In a robot's wrist two small motors each drive a belt, and each needs a carrier that lets the belt be tensioned. All positions are from the motor's axis, x along the arm.

1. Motor: flange 60 square, spigot 50 across and 3 high, four M4 threads on a 70 circle. It weighs up to 1.1 kg.
2. The casting has a flat seat with M4 threads at (−40, 0), (40, 0) and (0, 40), and a window 66 by 63 that the motor passes through.
3. The seat's pocket reaches ±52 in x, and from −33 to 50 the other way.
4. The belt runs within 10° of x. The motor must shift at least 1 mm each way.
5. The pulley starts 10 mm above the seat, and screw heads must stay under it.
6. Belt pull peaks at about 100 N.
7. Make 2,000 a year.

Height is the tight limit: plate and screw heads share 10 mm. A 4 mm plate with M4 heads of 4 makes 8 and leaves 2 under the pulley. It is still thicker than the motor's 3 mm spigot, which therefore stays within the plate. S235, laser cut and zinc plated, is ample for 100 N.

The centre hole is 50.2, so the spigot centres the motor within 0.1 mm. With that play it doesn't take the belt's pull; friction under the tightened screws does. At only 2 kN a screw and a friction of 0.1, the three in the slots hold 600 N and the motor's four hold 800, against 100. Four 4.5 holes on the 70 circle let M4 screws pass into the motor's flange from the pulley side.

Three slots, 4.5 by 7.5, lie along x over the casting's threads. They give 1.5 mm each way, nearly in line with the belt. The outline follows the holes, 96 by 77 overall, and leaves the plate room to slide in its pocket.

The model, in build123d:

```python
"""Motor plate."""

import math
from dataclasses import dataclass
from build123d import *

X, Y, Z = Vector(1, 0, 0), Vector(0, 1, 0), Vector(0, 0, 1)


def ring(count, circle, start=0, centre=(0, 0)):
    return [polar(circle / 2, start + 360 * k / count, centre) for k in range(count)]


def polar(radius, angle, centre=(0, 0)):
    return centre[0] + radius * math.cos(math.radians(angle)), centre[1] + radius * math.sin(math.radians(angle))


def oblong(u0, u1, v0, v1, radius=0):
    """The corners of a rectangle, for outline()."""
    return [(u0, v0, radius), (u1, v0, radius), (u1, v1, radius), (u0, v1, radius)]


def facing(origin, way, x_dir=None):
    """A place whose z points along way."""
    return Plane(Vector(origin), x_dir or (Y if abs(way.X) > 0.9 else X), way).location


METRIC = {3: (0.5, 5.5, 2.5, 3.4, 6.5, 2.5), 4: (0.7, 7, 3, 4.5, 8, 3.3), 5: (0.8, 8.5, 4, 5.5, 10, 4.2), 6: (1, 10, 5, 6.6, 11, 5),
          8: (1.25, 13, 6, 9, 15, 6.8), 10: (1.5, 16, 8, 11, 18, 8.5), 12: (1.75, 18, 10, 13.5, 20, 10.2)}


@dataclass(frozen=True)
class Servo:
    """Flange face on z = 0, shaft toward +z, sockets toward +x or on the rear end."""
    name: str
    side: float
    flange: float
    circle: float
    screw: int
    spigot: tuple  # diameter, height
    shaft: tuple  # diameter, length
    key: float
    lengths: tuple  # stator, brake, encoder
    cap: float
    grams: tuple  # stator, rotor, brake, encoder
    gearhead: float = 0
    sealed: bool = True  # round sockets, IP67

    @property
    def large(self):
        return self.side > 60

    @property
    def spots(self):
        return ring(4, self.circle, 45)

    @property
    def ends(self):
        return [-self.gearhead - sum(self.lengths[:k]) for k in range(4)]

    @property
    def sockets(self):
        """Mouth and way out of the power socket and of the encoder socket."""
        if self.sealed:
            return (Vector(self.side / 2 + 16, 0, self.ends[1] - self.lengths[1] / 2), X), (Vector(self.cap / 2 + 12, 0, self.ends[3] + self.lengths[2] / 2), X)
        return (Vector(9, 0, self.ends[3] - 2), -Z), (Vector(-9, 0, self.ends[3] - 2), -Z)


BEND_MOTOR = Servo("flat AC servo motor 200 V 100 W, 0.32 N m, 6000 rpm at most, 60 flange, 24 V brake, absolute encoder", 60, 9, 70, 4, (50, 3), (8, 22), 2, (38, 18, 16), 46, (390, 140, 210, 60), sealed=False)
MOTOR_PLATE = 4
MOTOR_PLATE_SPOTS, MOTOR_SLOT = [(-40, 0), (40, 0), (0, 40)], 3


@dataclass(frozen=True)
class Panel:
    corners: list
    holes: tuple = ()  # (diameter, spots)
    taps: tuple = ()  # (thread, spots)
    windows: tuple = ()
    openings: tuple = ()  # circles, for wrap()


@dataclass(frozen=True)
class Sheet:
    thickness: float
    web: Panel
    flanges: tuple = ()  # (start, end, panel) along an edge of the web, anticlockwise; the panel rises from the end of the bend


def slotted_plate(motor, thickness, corners, spots):
    """Carries a motor, and slides along x to tension its belt. It is tapped for a motor whose flange has plain holes."""
    holes, taps = ([], [(motor.screw, motor.spots)]) if motor.large else ([(METRIC[motor.screw][3], motor.spots)], [])
    return Sheet(thickness, Panel(corners, [(motor.spigot[0] + 0.2, [(0, 0)]), *holes], taps,
                                  windows=[oblong(u - 2.25 - MOTOR_SLOT / 2, u + 2.25 + MOTOR_SLOT / 2, v - 2.25, v + 2.25, 2.25) for u, v in spots]))


SLOTTED_PLATE = slotted_plate(BEND_MOTOR, MOTOR_PLATE, [(-31, -30, 4), (31, -30, 4), (48, -6, 4), (48, 8, 4), (10, 47, 4), (-10, 47, 4), (-48, 8, 4), (-48, -6, 4)], MOTOR_PLATE_SPOTS)


def closed(bends):
    """The face inside arcs (start, middle, end), chamfers (start, end) and corners, joined by lines."""
    edges = []
    for bend, following in zip(bends, bends[1:] + bends[:1]):
        if len(bend) > 1:
            edges.append((Edge.make_three_point_arc if len(bend) == 3 else Edge.make_line)(*bend))
        if (following[0] - bend[-1]).length > 1e-6:
            edges.append(Edge.make_line(bend[-1], following[0]))
    return Face(Wire(edges))


def outline(corners):
    """A polygon through (u, v, size): a positive size rounds that corner, a negative one chamfers it."""
    points, bends = [Vector(*c[:2]) for c in corners], []
    for k, corner in enumerate(corners):
        here, size = points[k], corner[2] if len(corner) > 2 else 0
        back, on = (points[k - 1] - here).normalized(), (points[(k + 1) % len(points)] - here).normalized()
        if size > 0:
            half = math.radians(back.get_angle(on)) / 2
            reach = size / math.tan(half)
            bends.append((here + back * reach, here + (back + on).normalized() * (size / math.sin(half) - size), here + on * reach))
        else:
            bends.append((here - back * size, here - on * size) if size else (here,))
    return closed(bends)


def wrap(circles, inset=0):
    """The outline that runs anticlockwise round circles (u, v, radius); a negative radius is a hollow."""
    discs, normals, bends = [(Vector(u, v), r - inset) for u, v, r in circles], [], []
    for (a, ra), (b, rb) in zip(discs, discs[1:] + discs[:1]):
        normals.append(math.atan2((b - a).Y, (b - a).X) - math.acos(round((ra - rb) / (b - a).length, 12)))
    for k, (centre, r) in enumerate(discs):
        swing = (normals[k] - normals[k - 1]) % math.tau - (math.tau if r < 0 else 0)
        bends.append(tuple(centre + Vector(math.cos(t), math.sin(t)) * r for t in (normals[k - 1] + swing * f for f in (0, 0.5, 1))))
    return closed(bends)


def slab(face, way, start, end, mode=Mode.ADD):
    """Extrudes a sketch in (y, z), (x, z) or (x, y) along X, Y or Z."""
    plane = Plane.YZ if way == X else Plane.XZ if way == Y else Plane.XY
    extrude(Pos(way * start) * plane.location * face, end - start, dir=way, mode=mode)


def panel_face(panel):
    with BuildSketch() as sketch:
        add(outline(panel.corners))
        for diameter, spots in [*panel.holes, *panel.taps]:
            with Locations(*spots):
                Circle(diameter / 2, mode=Mode.SUBTRACT)
        for window in panel.windows:
            add(outline(window), mode=Mode.SUBTRACT)
        for opening in panel.openings:
            add(wrap(opening), mode=Mode.SUBTRACT)
    return sketch.face()


sheet = SLOTTED_PLATE

t = sheet.thickness
with BuildPart() as part:
    slab(panel_face(sheet.web), Z, 0, t)
    for start, end, flange in sheet.flanges:
        along = Vector(*end) - Vector(*start)
        edge = facing(start, Z, along.normalized())
        revolve(edge * Plane.XZ.location * outline(oblong(0, along.length, 0, t)), Axis(Vector(*start) + Z * 2 * t, -along), 90)
        extrude(edge * Pos(0, -t, 2 * t) * Plane.XZ.location * panel_face(flange), t, dir=-edge.y_axis.direction)

result = part.part
```
